- Carries an optical code disc and a ring magnet on the rear end of a motor shaft; 7,500 rpm, up to about 118 °C.
- Datum: the shaft's shoulder, z away from the motor. The stub beyond it is 6.33 mm across and 8.5 mm long.
- Glass disc: 25 mm outside, 8.5 mm bore, 0.5 mm thick, underside at z = 5.0. It must run flat and must not crack as the hub warms.
- Ring magnet: 13 mm outside, 8.5 mm bore, 3 mm thick, lying on the disc. A flat in its bore, 0.3 mm deep, marks where two poles meet.
- The hub is turned by hand to set the timing, then fixed to the stub. A key reaches it only from the side, at z = 2.5, and that direction must line up with the magnet's flat.
- Room: a read head stands 8.3 mm from the axis; a circuit board lies at z = 9.5.
- 1,200 a year.

The disc reads true only if its seat is square to the bore, so I turn both in one chucking, in 6061-T6.

The bore is 6.35 mm: free on the stub until an M2.5 set screw at z = 2.5 locks it. The same key that tightens the screw also turns the hub for timing.

The body is 14 mm across and clears the read head by 1.3 mm. The disc rests on a narrow land, 10 mm across at z = 5.0. Outside it the face drops 0.15 mm to make room for soft silicone, so the aluminium can grow under the glass without straining it.

An 8.46 mm neck centres disc and magnet with 0.04 mm of play; at 90 K of warming it outgrows the glass by only about 0.01 mm. It ends at z = 8.5, 1 mm below the board. A milled flat on the set screw's side clocks the magnet.

The part in CadQuery (millimetres):

```python
"""Encoder hub. The disc lies on a narrow land, with a gap for soft glue round it. A flat clocks the trigger magnet to the set screw."""

import cadquery as cq

LEAD_IN = 0.3
BOND_PLAY = 0.04
SHAFT_D = 6.35
HUB_D = 14
HUB_LONG = 5
HUB_NECK_D = 8.5
SET_THREAD = 2.5
HUB_LAND_D, HUB_GLUE_GAP, HUB_FLAT_DEEP = 10, 0.15, 0.3
DISC_THICK = 0.5
TRIGGER_THICK = 3

neck, top = HUB_NECK_D - BOND_PLAY, HUB_LONG + DISC_THICK + TRIGGER_THICK

flat = cq.Workplane(origin=(-neck / 2, 0, top - TRIGGER_THICK)).box(
    2 * HUB_FLAT_DEEP, neck, TRIGGER_THICK, centered=(True, True, False)
)
set_screw = cq.Workplane("YZ", origin=(0, 0, HUB_LONG / 2)).circle(SET_THREAD / 2).extrude(-HUB_D)

hub = (
    cq.Workplane("XY")
    .circle(HUB_D / 2)
    .extrude(HUB_LONG - HUB_GLUE_GAP)
    .union(cq.Workplane("XY").circle(HUB_LAND_D / 2).extrude(HUB_LONG))
    .union(cq.Workplane("XY").circle(neck / 2).extrude(top))
    .faces(">Z")
    .edges()
    .chamfer(LEAD_IN)
    .cut(cq.Workplane("XY").circle(SHAFT_D / 2).extrude(top))
    .faces("<Z")
    .edges()
    .chamfer(LEAD_IN)
    .cut(flat)
    .cut(set_screw)
)

result = hub
```
